One cylinder body will serve two strokes, and this part decides which. It stands inside the 38.15 mm bore, around a moving 12.65 mm rod, and stops the piston.

At its front it is carried by the gland: a 23.05 mm spigot, 12.5 mm long, behind a shoulder 28 mm across. Take that shoulder as datum. At full extension the piston's urethane pad, 29.5 mm across, must be met 55.8 mm behind it, over as much of its face as possible. The blow reaches 3.5 kN.

Air enters outside this part near the gland and must pass freely to the piston, including the space around the rod when the pad is against the stop. The cylinder is greased and sees 7 bar. The part may touch neither rod nor bore. 600 a year for this stroke.

A plain tube does it, in 6061 bar, sawn, faced to 55.8 mm and bored. The other stroke needs only another length.

The outside is 32 mm: wider than the pad, so the pad's rim is backed, and still 3 mm clear of the bore for air. The hole is 14 mm, which clears the rod by 0.7 mm all round. After 0.3 mm chamfers the stop face runs from 14.6 to 31.4 mm and meets 516 mm² of the pad.

At the front a 23.0 mm counterbore presses onto the 23.05 mm spigot. It is 13.5 mm deep, 1 mm more than the spigot, so the tube seats on the shoulder and not on the spigot's end. The thinnest wall, around the counterbore, has 389 mm²; 3.5 kN gives 9 MPa.

A 4 mm hole drilled across both walls, 10 mm from the stop face, lets air into the tube when the pad closes its end.

The part in FreeCAD (millimetres):

```python
"""Stroke spacer. Stop tube on the gland's spigot: its length sets the stroke.

z runs forward from the stop face at z = 0 to the gland's shoulder at z = SPACER_L.
"""

import FreeCAD as App
import Part
from FreeCAD import Vector

EDGE_BREAK = 0.3
STROKE = 25.4
BORE = 38.1
BODY_L = 165.1
SEAT_DEPTH = 7.6
PISTON_LAND = 2.5
CUP_GROOVE_W = 7.14
MAGNET_GROOVE_W = 5
BAND_GROOVE_W = 6.6
PAD_T = 6.35
REAR_CUP_Z = PISTON_LAND
BAND_Z = REAR_CUP_Z + CUP_GROOVE_W + PISTON_LAND
MAGNET_Z = BAND_Z + BAND_GROOVE_W + PISTON_LAND
FRONT_CUP_Z = MAGNET_Z + MAGNET_GROOVE_W + PISTON_LAND
PISTON_L = FRONT_CUP_Z + CUP_GROOVE_W + PISTON_LAND
PLUG_NOSE_L = 11
END_CLEARANCE = 1
GLAND_NOSE_L = 12
SPIGOT_L = 12.5
SPACER_D, SPACER_ID = 32, 14  # its end backs the piston's pad out to the rim
SPACER_SEAT_D, SPACER_SEAT_L = 23, SPIGOT_L + 1
VENT_D, VENT_Z = 4, 10  # lets air into the tube
FACE_X = BODY_L / 2
SEAT_X = FACE_X - SEAT_DEPTH
PISTON_X = -SEAT_X + PLUG_NOSE_L + END_CLEARANCE + STROKE
SPACER_X = PISTON_X + PISTON_L + PAD_T
SPACER_L = SEAT_X - GLAND_NOSE_L - SPACER_X

spacer = Part.makeCylinder(SPACER_D / 2, SPACER_L)
spacer = spacer.cut(Part.makeCylinder(SPACER_ID / 2, SPACER_L))
seat = Part.makeCylinder(SPACER_SEAT_D / 2, SPACER_SEAT_L, Vector(0, 0, SPACER_L - SPACER_SEAT_L))
spacer = spacer.cut(seat)

rims = [
    e for e in spacer.Edges
    if min(abs(e.CenterOfMass.z), abs(e.CenterOfMass.z - SPACER_L)) < 1e-4
]
spacer = spacer.makeChamfer(EDGE_BREAK, rims)

vent = Part.makeCylinder(VENT_D / 2, BORE, Vector(0, -BORE / 2, VENT_Z), Vector(0, 1, 0))
spacer = spacer.cut(vent)

result = spacer
Part.show(result)
```
